The front of a submerged pump's impeller chamber needs a lid with an inlet, which the user can remove without tools. Heights are from the chamber's mouth, inward negative. The chamber is 37.7 mm across. Near its mouth it widens to 39.7 mm, down to -3.1 mm, for a bought 37 x 1.5 mm O-ring. The impeller's vanes reach -4.7 mm and can float 0.4 mm further out. A rubber bush, 7 mm across and 5.5 mm long, holds the shaft on the axis, with its open face at -4 mm. Two opposite ears on the chamber, at 0 and 180 degrees, offer slots 1.9 mm high above the mouth, between 20.8 and 23.3 mm radius. An outer housing clips on with four hooks at 50, 130, 230 and 310 degrees; they catch at -3.5 mm and reach in to 23.4 mm radius. Pressure is 0.16 bar and flow 3.5 L/min, in cleaner at 35 °C. Yearly need: 20,000.

A twist-on lid needs no screws, so two tabs, 6 mm wide and 1.8 mm thick, turn under the ears. Pressure over the full seal diameter pushes with 0.016 x 1,238 = 20 N. At 10 N a tab and a 1.35 mm lever, the bending stress is about 4 MPa, light work for injection-moulded ABS.

The lid is a shallow cup whose floor lies at -4 mm, just clear of the vanes. Its 37.3 mm wall leaves 1.2 mm for the O-ring, a 20% squeeze. The eye is 19 mm across. Three ribs cross it to a central hub that holds the bush, and about 185 mm² stays open for the flow.

Four more tabs reach 23.9 mm radius for the outer housing's hooks. They are 5.3 mm deep, too deep for the ears' slots, so the lid can't be locked by the wrong tabs. Everything draws straight from a two-plate mould.

The part in CadQuery (millimetres):

```python
"""Impeller cover. The chamber's mouth lies at z = 16, and z runs outward."""

import cadquery as cq

CHAMBER_R = 18.85
CHAMBER_Z = 16
CHAMBER_SEAT_R = 19.85
LEAD_IN = 0.9
EAR_X = (20.9, 23.3)
TAB_W = 6
COVER_Z, COVER_T, EYE_R = 12, 1.8, 9.5
CATCH_R, CATCH_Z, CATCH_ANGLES = 23.9, 12.5, (50, 130, 230, 310)  # the front housing hooks under these tabs, which are too deep to enter the bayonet
BUSH_D = 7
BUSH_L = 5.5


def turned(points):
    """A closed (r, z) outline revolved about z."""
    return cq.Workplane("XZ").polyline(points).close().revolve(360, (0, 0, 0), (0, 1, 0))


def frustum(r0, z0, r1, z1):
    return turned([(0, z0), (r0, z0), (r1, z1), (0, z1)])


def stack_of(rows):
    """A ruled loft through rectangles (z, x0, x1, y0, y1)."""
    wires = [
        cq.Workplane("XY", origin=((x0 + x1) / 2, (y0 + y1) / 2, z)).rect(x1 - x0, y1 - y0).val()
        for z, x0, x1, y0, y1 in rows
    ]
    return cq.Workplane(obj=cq.Solid.makeLoft(wires, True))


def ring(shape, angles):
    return [shape.rotate((0, 0, 0), (0, 0, 1), a) for a in angles]


def make_impeller_cover():
    plug, top, hub, shoulder = CHAMBER_R - 0.2, CHAMBER_Z + COVER_T, BUSH_D / 2, CHAMBER_Z - LEAD_IN - 0.1
    catch = stack_of([(z, CATCH_R - 2.2 + k, CATCH_R - k, k - TAB_W / 2, TAB_W / 2 - k) for z, k in ((CATCH_Z, 0.04), (CHAMBER_Z, 0))])
    rib = stack_of([(COVER_Z, hub, plug - 1, -0.8, 0.8), (top - 1.5, hub, plug - 1, -0.7, 0.7)])

    cover = turned([(EYE_R, COVER_Z), (plug - 0.02, COVER_Z), (plug + 0.02, shoulder), (CHAMBER_SEAT_R - 0.15, shoulder), (CHAMBER_SEAT_R - 0.15, CHAMBER_Z), (EAR_X[0] - 0.2, CHAMBER_Z),
                    (EAR_X[0] - 0.2, top), (plug - COVER_T, top), (plug - COVER_T - 0.1, COVER_Z + COVER_T), (EYE_R, COVER_Z + COVER_T)])
    cover = cover.union(frustum(hub + 1.4, COVER_Z, hub + 1.3, COVER_Z + BUSH_L + 1.3))
    for part in ring(rib, (90, 210, 330)):
        cover = cover.union(part)
    cover = cover.cut(frustum(hub, COVER_Z, hub - 0.05, COVER_Z + BUSH_L))

    tabs = cq.Sketch().rect(2 * EAR_X[1], TAB_W)
    for angle in CATCH_ANGLES[:2]:
        tabs = tabs.rect(2 * CATCH_R, TAB_W, angle=angle)
    tabs = tabs.circle(plug, mode="s")
    cover = cover.union(cq.Workplane("XY", origin=(0, 0, CHAMBER_Z)).placeSketch(tabs).extrude(COVER_T))

    for part in ring(catch, CATCH_ANGLES):
        cover = cover.union(part)
    return cover


result = make_impeller_cover()
```
